Two moving plates of a lopper, the blade and the driving lever, each turn on the frame about one of these bolts.

Datum: the frame face on which the plate slides.

- Frame: 4.9 mm thick, with a reamed 10.0 mm hole.
- Moving plate: starts 0.05 mm above the face and is 3.9 mm (blade) or 5.0 mm (lever) thick. Its hole is 10 mm with two flats 8.3 mm apart.
- Wave washer behind the frame: 20 mm outside, 10.5 mm bore, 0.5 mm thick when flat.
- M8 lock nut on the moving plate: 9.2 mm high.
- The nut alone must set the running gap, and strokes must not turn it.
- Radial load is up to 12.5 kN, swinging back and forth under grease, outdoors.
- 100,000 a year, two per tool.

If the plate turned on the bolt, every stroke would rub the nut. Here two flats, 8.0 mm apart, lock the bolt to the plate, and a 9.85 mm journal turns in the frame instead. The load there is 12,500/(9.85 x 4.6) = 276 MPa on a plain surface, not on a thread.

The flats start 0.3 mm inside the frame and end 0.35 mm below the blade's outer face. The nut therefore clamps the plate, never the shoulder, and sets the gap against the washer. A 6.4 mm relief leads into the M8 thread. At 21 mm under the head, the thread still passes the nut by 1.3 mm on the thicker lever.

The 19 mm head backs all but the outer 0.5 mm of the washer. Cold heading in 23MnB4 forms head, journal and flats without cutting; hardening to 36 HRC and zinc plating follow.

CAD program (OpenSCAD, mm):

```openscad
// Pivot bolt.
//
// z = 0 is the underside of the head, and the shank points to -z.
// The frame face on which the plate slides is at z = -5.4, with the plate below it.
// The hook is the frame.

$fn = 96;
eps = 0.01;

PLATE = 5;
GRIND = 0.1;
BLADE_T = 4 - GRIND;
HOOK_T = PLATE - GRIND;
M8 = 8;
WAVE_WASHER = [20, 10.5, 0.5];
PIVOT_D = 10;
JOURNAL_D = 9.85;
KEY_FLATS = 8;
PIVOT_HEAD = [19, 3.5];
PIVOT_RELIEF = [6.4, 1.25];
PIVOT_BOLT_L = 21;
HEAD_FILLET = 1;
END_CHAMFER = 0.5;
TAKE_UP = 0.3;  // by which the flats run into the hook and end short of the nut, so that the nut sets the gap
JOURNAL_L = WAVE_WASHER[2] + HOOK_T - TAKE_UP;
PIVOT_SHANK = JOURNAL_L + BLADE_T;

neck = PIVOT_RELIEF[0];
end = -PIVOT_SHANK - PIVOT_RELIEF[1];

module bolt() {
    rotate_extrude()
        polygon(concat(
            [
                [0, -PIVOT_BOLT_L],
                [M8 / 2 - END_CHAMFER, -PIVOT_BOLT_L],
                [M8 / 2, -PIVOT_BOLT_L + END_CHAMFER],
                [M8 / 2, end],
                [neck / 2, end],
                [neck / 2, -PIVOT_SHANK],
                [JOURNAL_D / 2, -PIVOT_SHANK],
                [JOURNAL_D / 2, 0],
                [PIVOT_HEAD[0] / 2, 0]
            ],
            [
                for (i = [0 : $fn / 4])
                    let (a = i * 360 / $fn)
                    [
                        PIVOT_HEAD[0] / 2 - HEAD_FILLET + HEAD_FILLET * cos(a),
                        PIVOT_HEAD[1] - HEAD_FILLET + HEAD_FILLET * sin(a)
                    ]
            ],
            [[0, PIVOT_HEAD[1]]]
        ));
}

module flats() {
    for (side = [1, -1])
        translate([side * (KEY_FLATS + 2) / 2 - 1, -PIVOT_D / 2, -PIVOT_SHANK - eps])
            cube([2, PIVOT_D, PIVOT_SHANK - JOURNAL_L + eps]);
}

difference() {
    bolt();
    flats();
}
```
